- The lit middle of a narrow light strip down the front of a robot's body; it shows the robot's state.
- Datum: floor, on the body's centreline.
- It fills a slot between two half shells, each 3 mm thick. The slot's half width is 8 mm at z = 310, 9 mm at z = 384 and 8 mm at z = 456.
- Dark trim pieces meet it at z = 310 and z = 456.
- The body's front lies at y = −209.5 at z = 320, −202.5 at z = 360 and −201 at z = 440.
- An LED bar, 100 × 10 × 3 mm, is bonded behind it.
- 12 mm of depth is free behind the shells.
- It also helps to hold the two shells together.
- Wiped with disinfectant.
- 120 a year.

The face has to be flush with a body that curves in height and width, and it must pass light. Printing in tinted PETG gives both without a tool. It is printed upright and solid, so no infill pattern shows when it is lit.

The front part follows the slot with 0.2 mm of room at each edge, and is 145.6 mm high. Behind the shells it widens to a 40 mm flange, 2.2 mm thick. That gives about 11 mm of bonding width on each half shell, so the lens bridges the joint between them as well as filling it.

The LED bar is bonded to the flange's back, with its middle at z = 400. The bar is straight and the back bows with the body, so the glue is about 0.25 mm thick at the bar's middle and 1.2 mm at its lower end; it has to be one that fills such a gap and stays clear, such as a clear neutral-cure silicone. The acetic-cure kind won't do, as its acid corrodes the bar's copper. Lens and bar together reach about 5.7 mm behind the shells at the bar's middle and 6.6 mm at its lower end, well inside the free 12 mm.

The model, in CadQuery:

```python
"""Strip lens."""

import math
import cadquery as cq

WALL = 3  # formed ABS covers
BOND = 0.2  # glue line
BODY_ROWS = [
    (214, 269, -260, 260, 2.7), (250, 245, -240, 241, 2.7), (290, 220, -219, 217, 2.8), (320, 209, -209, 207, 2.85), (360, 204, -202, 204, 2.85),
    (440, 202, -200.5, 202, 2.85), (540, 201, -200, 200, 2.85), (720, 197.5, -196.5, 196, 2.82), (810, 195.7, -193.5, 193, 2.8), (880, 193.5, -184, 189, 2.75),
    (990, 185, -156, 182, 2.7)]
PARTING_DRAFT, PARTING_RUN = 0.024, 60  # slope with which the half shells leave their seam
SLOT_TOP = 214
STRIP_EDGE = [(28, 214), (14, 226), (9, 252), (8, 310), (9, 384), (8, 456), (9, 495), (14, 530)]  # front view (x, z) of the light strip's edge
LENS_Z = (310, 456)
LAP = 10  # flange of a trim piece behind the shells


def row_at(rows, z):
    """The row at any height, on curves that pass through the given rows and never overshoot them."""
    def rate(i):
        return [(b - a) / (rows[i + 1][0] - rows[i][0]) for a, b in zip(rows[i][1:], rows[i + 1][1:])]

    def slope(i):
        return [2 * p * q / (p + q) if p * q > 0 else 0 for p, q in zip(rate(max(i - 1, 0)), rate(min(i, len(rows) - 2)))]

    if not rows[0][0] < z < rows[-1][0]:
        end = 0 if z <= rows[0][0] else len(rows) - 1
        return [v + s * (z - rows[end][0]) for v, s in zip(rows[end][1:], slope(end))]
    k = max(i for i, row in enumerate(rows) if row[0] <= z)
    h = rows[k + 1][0] - rows[k][0]
    t = (z - rows[k][0]) / h
    return [(1 + 2 * t) * (1 - t) ** 2 * a + t * (1 - t) ** 2 * h * p + t * t * (3 - 2 * t) * b + t * t * (t - 1) * h * q
            for a, b, p, q in zip(rows[k][1:], rows[k + 1][1:], slope(k), slope(k + 1))]


def oval(row, angle, z):
    """A point of a full oval; the angle runs from the front (0) over the robot's left (90) to the rear (180)."""
    half, front, rear, fullness = row
    s, c = math.sin(math.radians(angle)), -math.cos(math.radians(angle))
    r = (abs(s) ** fullness + abs(c) ** fullness) ** (-1 / fullness)
    return cq.Vector(half * r * s, (front + rear) / 2 + (rear - front) / 2 * r * c, z)


def body_skin(z, angle):
    p = oval(row_at(BODY_ROWS, z), angle, z)
    return p + cq.Vector(0, math.copysign(PARTING_DRAFT * PARTING_RUN / 3 * max(1 - abs(p.x) / PARTING_RUN, 0) ** 3, p.y), 0)


def normal(skin, z, angle):
    return (skin(z, angle + 0.1) - skin(z, angle - 0.1)).cross(skin(z + 0.1, angle) - skin(z - 0.1, angle)).normalized()


def under(skin, z, angle, depth):
    """(x, y) of the point at height z that lies depth under the skin."""
    h = z
    for _ in range(3 if depth else 0):
        n = normal(skin, h, angle)
        h = z + depth * n.z
    p = skin(h, angle) - n * depth if depth else skin(z, angle)
    return round(p.x, 6), p.y


def steps(start, stop, count):
    return tuple(start + (stop - start) * k / count for k in range(count + 1))


def patch(skin, heights, angles, outer, inner):
    """A piece of wall between two depths under a skin."""
    sections = []
    for z in heights:
        a, b = [[cq.Vector(*under(skin, z, angle, depth), z) for angle in angles] for depth in (outer, inner)]
        sections.append(cq.Wire.assembleEdges([
            cq.Edge.makeSpline(a),
            cq.Edge.makeLine(a[-1], b[-1]),
            cq.Edge.makeSpline(b),
            cq.Edge.makeLine(b[0], a[0]),
        ]))
    return cq.Workplane(obj=cq.Solid.makeLoft(sections))


def front_wall(heights, outer, inner):
    return patch(body_skin, heights, steps(-28, 28, 7), outer, inner)


LOWER_STEPS = steps(170, 786, 28)


def strip_view(grow=0):
    """Front view of the light strip, drawn out from y = -100 to -300."""
    edge = [(x + grow * (2 if z == SLOT_TOP else 1), z) for x, z in STRIP_EDGE]
    return (
        cq.Workplane("XZ", origin=(0, -100, 0))
        .moveTo(0, edge[0][1])
        .lineTo(*edge[0])
        .spline(edge[1:], includeCurrent=True)
        .lineTo(0, edge[-1][1])
        .mirrorY()
        .extrude(200)
    )


heights = LOWER_STEPS
low = LENS_Z[0] + BOND
high = LENS_Z[1] - BOND

face = strip_view(-BOND)
flange = (
    cq.Workplane("XY")
    .box(2 * (STRIP_EDGE[3][0] + LAP + 2), 200, high - low, centered=(True, True, False))
    .translate((0, -200, low))
)

back = front_wall(heights, WALL + BOND, WALL + 2.4)
result = (
    front_wall(heights, 0, WALL + 1)
    .intersect(face)
    .union(back)
    .intersect(flange)
)
```
